A robot vacuum's floating bumper needs a sprung lever at its right front that pushes it out again and reports a knock; 500,000 are needed a year, for dusty indoor use. Measured from the pivot axis, with x forward, y to the robot's left and z up from the seat, it turns on a fixed 4.8 mm post with 3.2 mm between seat and washer; the bumper's 45° cam (z 0.4 to 2.6) touches it at (22.3, 17.2) and pushes it back and left; a coil spring, 5 mm outside and 4.2 mm inside, pushes forward at (-2.6, 13) with about 2.6 N; and a fixed stop stands at x 3, y 18 to 20. An infrared beam at x -2.4, y 25, in a slot 5 mm wide from z -7 to -0.4, must go dark after about 1.2 mm of movement at the cam, and the full swing is 8.5°.

The lever must turn a light push into a clear signal and slide without grease. Acetal does that on both post and cam. It is black, because thin white acetal lets infrared through.

The cam's force acts 27.9 mm from the pivot and the spring's 13 mm, so the bumper feels 2.6 x 13 / 27.9 = 1.2 N. A round nose of 2.5 mm radius keeps the contact smooth as the lever turns.

A second arm carries a flag, 4 x 1.5 mm and 4.5 mm deep, down into the slot. Its edge rests 0.9 mm short of the beam. At 25 mm from the pivot it reaches the beam's middle after 0.9 x 27.9 / 25 = 1.0 mm at the cam, and covers it soon after. The same arm meets the stop when the bumper is off.

Both arms are 3 mm thick, which leaves 0.2 mm under the washer. The bore is 5 mm, and a 3.6 mm spigot centres the spring. Injection moulding forms arms, flag and spigot in one piece.

The model, in FreeCAD:

```python
"""Right lever."""

import math
import FreeCAD as App
import Part
from FreeCAD import Vector

DRAFT = 0.6  # degrees, on every moulded wall over 3 mm high


def polar(r, angle, about=(0, 0)):
    return about[0] + r * math.cos(math.radians(angle)), about[1] + r * math.sin(math.radians(angle))


def bearing(a, b):
    return math.degrees(math.atan2(b[1] - a[1], b[0] - a[0]))


LEVER_AT = (132, 49)
LEVER_NOSE = (152.5, 30)
LEVER_FLAG = (132.5, 24)
NOSE_R, CAM_ANGLE = 2.5, 45  # a lever's nose, and the slant of the bumper's cam on which it bears
LEVER_SPRING = (119.4, 129.4, 36)  # from x, to x, at y


def hull(a, b):
    """The outline that a band takes round two circles (centre, radius)."""
    along = bearing(a[0], b[0])
    spread = math.degrees(math.acos((a[1] - b[1]) / math.dist(a[0], b[0])))

    def point(circle, angle):
        return Vector(*polar(circle[1], angle, circle[0]), 0)

    a0, a1 = point(a, along - spread), point(a, along + spread)
    b0, b1 = point(b, along - spread), point(b, along + spread)
    edges = [
        Part.LineSegment(a0, b0).toShape(),
        Part.Arc(b0, point(b, along), b1).toShape(),
        Part.LineSegment(b1, a1).toShape(),
        Part.Arc(a1, point(a, along + 180), a0).toShape(),
    ]
    return Part.Face(Part.Wire(edges))


def make_left_lever():
    """Its nose follows the bumper's cam; after 1.2 there, at 1.2 N, its flag cuts a light barrier"""
    at = lambda x, y: (x - LEVER_AT[0], y - LEVER_AT[1])
    face, y = at(*LEVER_SPRING[1:])
    nose = at(*LEVER_NOSE)
    flag = at(*LEVER_FLAG)
    up = Vector(0, 0, 3)

    nose_arm = hull(((0, 0), 4.3), (polar(-NOSE_R, CAM_ANGLE, nose), 2.2)).extrude(up)
    nose_tip = Part.makeCylinder(NOSE_R, 3, Vector(*nose, 0))
    flag_arm = hull(((0, 0), 3), (flag, 2.2)).extrude(up)
    spring_seat = Part.makeBox(3, 6, 3, Vector(face, y - 3, 0))

    # The flag narrows downwards; the wedge is made along y and turned to -z
    inset = 4.5 * math.tan(math.radians(DRAFT))
    blade = Part.makeWedge(-2, 0, -0.75, -0.75 + inset, -2 + inset,
                           2, 4.5, 0.75, 0.75 - inset, 2 - inset)
    blade.rotate(Vector(0, 0, 0), Vector(1, 0, 0), -90)
    blade.translate(Vector(*flag, 0))

    # centres the spring
    peg = Part.makeCylinder(1.8, 2, Vector(face - 2, y, 1.5), Vector(1, 0, 0))
    peg = peg.common(Part.makeBox(2, 4, 3, Vector(face - 2, y - 2, 0)))

    lever = nose_arm.multiFuse([nose_tip, flag_arm, spring_seat]).removeSplitter()
    lever = lever.multiFuse([blade, peg])
    lever = lever.cut(Part.makeCylinder(2.5, 3))
    return lever.removeSplitter()


piece = make_left_lever()

result = piece.mirror(Vector(0, 0, 0), Vector(0, 1, 0))
Part.show(result)
```
